Pressing this latch frees an insert from a tube coupling; letting go must lock it again. Along the coupling's axis, counted from the end of the tube toward the insert, the latch slides in a slot from 13.2 to 16.4 mm. The slot is 13.4 mm wide on the thumb's side and 14.4 mm beyond the axis, with the step at the axis. The insert has a 9.2 mm nose that must push the latch aside on entry, then a 6.4 mm waist starting at 13 mm. Two lands 9.35 mm from the axis, 5.2 to 6.5 mm either side of the middle, stop the thumb after 2 mm. A round collar 6.9 mm from the axis, up to 2 mm along, can take a spring's reaction; between collar and slot there is a flat 6.3 mm from the axis. Release should take under 15 N, though thumbs may press with 20 N. It must be a single piece, and 20,000 are needed a year.

A single piece means the spring is moulded in, so I use PC, which is stiff and keeps its preload better than PP. The 3 mm plate has a 10.6 mm window. At rest it sits 2 mm off centre and overlaps the nose's shoulder by 1.3 mm; pressing centres it. A 25° ramp lets the nose push the latch aside.

The leaf is 1.2 mm thick and tapers from 10 mm wide to 2 mm at the toe, so it bends almost evenly. A leaf tapering to a point would have a factor of 6 in its rate; the 2 mm toe makes it 5.24. Its rate is 2,350 × 10 × 1.2³/(5.24 × 12.6³) = 3.9 N/mm. Its toe is moulded 0.9 mm inside the collar's surface. Tilt in the slot takes some of that, leaving 0.64 mm, or 2.5 N at rest and 10 N at the stop. The root then sees 54 MPa, fit only for short presses.

Slits leave a springy rail on each side. Their catches snap behind the slot's step by 0.3 mm. The pad is 12 mm wide, so it reaches both lands.

The model, in CadQuery:

```python
"""Thumb latch."""

import math
import cadquery as cq

PLAY = 0.2
COLLAR_D = 13.8
HEAD_D = 19.5
SLOT_Z = 13.2
SLOT_T = 3.2
LATCH_W = 13
PAD_Y, PAD_T, PAD_W, PAD_END, PAD_R = 11.35, 2, 12, 3.5, 4
WINDOW_W = 10.6
RAMP_L = 2
CATCH_OUT, CATCH_L, SLIT_W, SLIT_Y = 0.5, 2, 1, -6  # catches on two springy rails keep the latch in its slot
LEAF_W, LEAF_END_W, LEAF_T, LEAF_Y, TOE_Z, TOE_R, TOE_H, PRELOAD = 10, 1.4, 1.2, 9.2, 1, 0.7, 0.5, 0.9
CAM_ANGLE = 25
WAIST_D = 6.4
LATCH_Z, LATCH_T = SLOT_Z + PLAY / 2, SLOT_T - PLAY
CAM = math.tan(math.radians(CAM_ANGLE))

front, side, pad = LATCH_Z + LATCH_T, LATCH_W / 2, PAD_W / 2
window_y, tip = (WINDOW_W - WAIST_D) / 2 - 0.1, COLLAR_D / 2 - PRELOAD + TOE_H

# plate with its catches
plate = cq.Workplane("XY", origin=(0, 0, LATCH_Z))
right = [(side, -CATCH_L), (side + CATCH_OUT, 0), (side, 0), (side, PAD_Y - 1), (pad, PAD_Y)]
left = [(-x, y) for x, y in reversed(right)]
latch = (
    plate.circle(HEAD_D / 2).extrude(LATCH_T)
    .intersect(plate.rect(LATCH_W, HEAD_D).extrude(LATCH_T))
    .union(plate.polyline(right + left).close().extrude(LATCH_T))
)

# window, running out into a slit beside each rail
window_r, slit_r = WINDOW_W / 2, SLIT_W / 2
slit_x = window_r - SLIT_W
slit_top = window_y - math.sqrt(window_r**2 - slit_x**2)
window = (
    plate.moveTo(-slit_x, slit_top)
    .threePointArc((0, window_y - window_r), (slit_x, slit_top))
    .lineTo(slit_x, SLIT_Y + slit_r)
    .threePointArc((slit_x + slit_r, SLIT_Y), (window_r, SLIT_Y + slit_r))
    .lineTo(window_r, LEAF_Y - slit_r)
    .tangentArcPoint((window_r - slit_r, LEAF_Y), relative=False)
    .lineTo(-window_r + slit_r, LEAF_Y)
    .tangentArcPoint((-window_r, LEAF_Y - slit_r), relative=False)
    .lineTo(-window_r, SLIT_Y + slit_r)
    .threePointArc((-slit_x - slit_r, SLIT_Y), (-slit_x, SLIT_Y + slit_r))
    .close()
    .extrude(LATCH_T)
)
latch = latch.cut(window)

# ramp on which the plug's nose cams the latch aside
ramp = cq.Solid.extrudeLinear(
    cq.Wire.makeCircle(window_r - 0.05, cq.Vector(0, window_y - 0.05, front - RAMP_L), cq.Vector(0, 0, 1)),
    [],
    cq.Vector(0, -CAM, 1) * (2 * RAMP_L),
)
latch = latch.cut(cq.Workplane(obj=ramp))

# thumb pad
plan = (
    cq.Workplane("XZ", origin=(0, PAD_Y, 0))
    .polyline([(-pad + 0.2, PAD_END), (pad - 0.2, PAD_END), (pad, LATCH_Z), (pad, front), (-pad, front), (-pad, LATCH_Z)])
    .close()
    .extrude(-PAD_T)
    .edges("|Y and <Z").fillet(PAD_R)
)
profile = (
    cq.Workplane("YZ")
    .polyline([(PAD_Y + 0.12, PAD_END), (PAD_Y + PAD_T - 0.12, PAD_END), (PAD_Y + PAD_T, LATCH_Z), (PAD_Y + PAD_T, front),
               (PAD_Y, front), (PAD_Y, LATCH_Z)])
    .close()
    .extrude(PAD_W, both=True)
    .edges("|X and >Y and >Z").fillet(1)
)
thumb_pad = plan.intersect(profile)

# leaf spring, whose toe presses on the body's collar
leaf = (
    cq.Workplane("YZ")
    .polyline([(tip, TOE_Z), (tip + LEAF_T, TOE_Z), (LEAF_Y + LEAF_T, LATCH_Z), (PAD_Y, LATCH_Z), (PAD_Y, front), (LEAF_Y, front),
               (LEAF_Y, LATCH_Z)])
    .close()
    .extrude(LEAF_W, both=True)
    .edges(cq.selectors.NearestToPointSelector((0, LEAF_Y + LEAF_T, LATCH_Z))).fillet(0.6)
)
toe = (
    cq.Workplane("YZ")
    .center(tip + (LEAF_T - TOE_H) / 2, TOE_Z)
    .slot2D(LEAF_T + TOE_H, 2 * TOE_R)
    .extrude(LEAF_W, both=True)
)
taper = (
    cq.Workplane("XZ")
    .polyline([(-LEAF_END_W / 2, 0), (LEAF_END_W / 2, 0), (LEAF_W / 2, LATCH_Z), (-LEAF_W / 2, LATCH_Z)])
    .close()
    .extrude(-PAD_Y)
)
leaf = leaf.union(toe).intersect(taper)

result = latch.union(thumb_pad).union(leaf)
```
